We need the rigid block that ties an air bellows to the cloth back of a rehabilitation glove's finger. Take the block's middle, on the bellows' axis, as datum. The cloth's outer face is 9 mm below. A soft collar of 12.6 mm enters from each end. Its 13.8 mm bead must catch behind something 7.3 mm from the datum, and the 17 mm folds start 9 mm from it. A neck, 12.2 mm over its ribs, joins them; at a digit's base the rear one is missing and a 12.2 mm air inlet enters there.

The cloth is 2 mm thick, squeezed to 1.3 mm by a 1.2 mm plate on the skin side. Cloth and plate have two 3 mm holes, 9 mm apart along the axis, and the plate's are countersunk to 4.4 mm. 

Each bellows pushes with 19 N and pulls with 10 N; allow 40 N away from the cloth. Quantity: 280,000 a year.

At 280,000 a year this is a moulding, and it should hold the bellows without a lid or screw. I make it a frame in glass-filled nylon, 18 mm long and high and 16 mm wide, with walls of up to 1.6 mm. It is open at both sides, so the mould draws sideways, with 1° of draft from the middle. Two slides form the seats in the end walls.

The seats are closed rings of 12.8 mm. The soft bead is squeezed by 1 mm as it snaps through and then catches behind the wall, whose inner face is 7.4 mm from the middle. The folds bear on the outer face.

Two 2.8 mm pegs grow from the floor. As moulded they are 3.1 mm long, enough to fill the plate's countersinks. At 40 N they see 3.2 MPa; a single bellows' push, 19 N at 9 mm, adds 19 N or 3.1 MPa to one. A fine rib crosses the roof.

CAD program (build123d, mm):

```python
"""Holder, drawn with its pegs staked into the plate. For the mould, set staked = False: the pegs are then straight and 3.1 mm long."""

import math
from build123d import *

HOLDER_L, HOLDER_W, HOLDER_H, HOLDER_WALL, HOLDER_R = 18, 16, 18, 1.6, 1.2
TIP_SLANT, DRAFT = 5, 1
ROOF_LINE = 0.15  # radius of the fine rib across a holder's roof
SEAT_D, LEAD_IN = 12.8, 0.3  # the seats are closed all round
PEG_D = 2.8
PEG_PITCH = 9
HEAD_D = 4.4
PLATE_T = 1.2
PINCH = 0.7
TIP_PEGS = (TIP_SLANT - HOLDER_L / 2) / 2  # middle of the tip holder's floor
AXIS_H = HOLDER_H / 2
CLOTH_T = 2
LEAN = 0.15


def holder_outline(slant):
    """Seen from the side: a square frame, or at the fingertip one with a short roof and a slanted end."""
    back, (floor, roof) = -HOLDER_L / 2, (slant, 0) if slant else (HOLDER_L / 2,) * 2
    with BuildSketch(Plane.XZ) as outside:
        Polygon((back, -AXIS_H), (floor, -AXIS_H), (roof, AXIS_H), (back, AXIS_H), align=None)
        fillet(outside.vertices(), HOLDER_R)
    with BuildSketch(Plane.XZ) as window:
        Polygon((back, -AXIS_H), (floor, -AXIS_H), (roof, AXIS_H), (back, AXIS_H), align=None)
        offset(amount=-HOLDER_WALL)
        fillet(window.vertices(), HOLDER_WALL / 3)
    return outside.sketch, window.sketch


def seat_pins(slant, reach=HOLDER_L):
    """The room of the seats in the end walls."""
    start, face, slope = HOLDER_L / 2 - 1.5 * HOLDER_WALL, HOLDER_L / 2 - LEAN, math.tan(math.radians(DRAFT))
    pin = turned([(x, SEAT_D / 2 + (x - start) * slope + more) for x, more in ((start, 0), (face - LEAD_IN, 0), (face, LEAD_IN), (reach, LEAD_IN))])
    return [Rot(0, 0, turn) * pin for turn in ((180,) if slant else (180, 0))]


def peg(staked):
    """Down from the holder's floor. Staked, its end fills the plate's countersink; as moulded, it is longer by that volume."""
    end, sink, r, head = CLOTH_T - PINCH + PLATE_T, (HEAD_D - PEG_D) / 2, PEG_D / 2, HEAD_D / 2
    spare = sink * ((head ** 2 + head * r + r ** 2) / (3 * r ** 2) - 1)
    tail = [(end - sink, r), (end, head)] if staked else [(end + spare - 0.2, r), (end + spare + 0.1, r - 0.3)]
    return Pos(0, 0, -AXIS_H) * Rot(0, 90, 0) * turned([(-HOLDER_WALL / 2, r), *tail])


def turned(outline):
    """A solid round X from its outline (x, radius)."""
    with BuildPart() as body:
        with BuildSketch():
            Polygon((outline[-1][0], 0), *outline[::-1], (outline[0][0], 0), align=None)
        revolve(axis=Axis.X)
    return body.part


slant = 0
staked = True

(outside, window), seats, stud = holder_outline(slant), seat_pins(slant), peg(staked)
with BuildPart() as holder:
    extrude(outside, HOLDER_W / 2, both=True, taper=DRAFT)
    extrude(window, HOLDER_W / 2, both=True, taper=-DRAFT, mode=Mode.SUBTRACT)
    add(seats, mode=Mode.SUBTRACT)
    if not slant:
        for side in (-1, 1):
            with BuildSketch(Plane(Pos(0, 0, AXIS_H) * Rot(side * (90 + DRAFT), 0, 0)).offset(-ROOF_LINE)):
                Circle(ROOF_LINE)
            extrude(amount=HOLDER_W / 2)
    with Locations((TIP_PEGS if slant else 0, 0)), GridLocations(PEG_PITCH, 0, 2, 1):
        add(stud)

result = holder.part
```
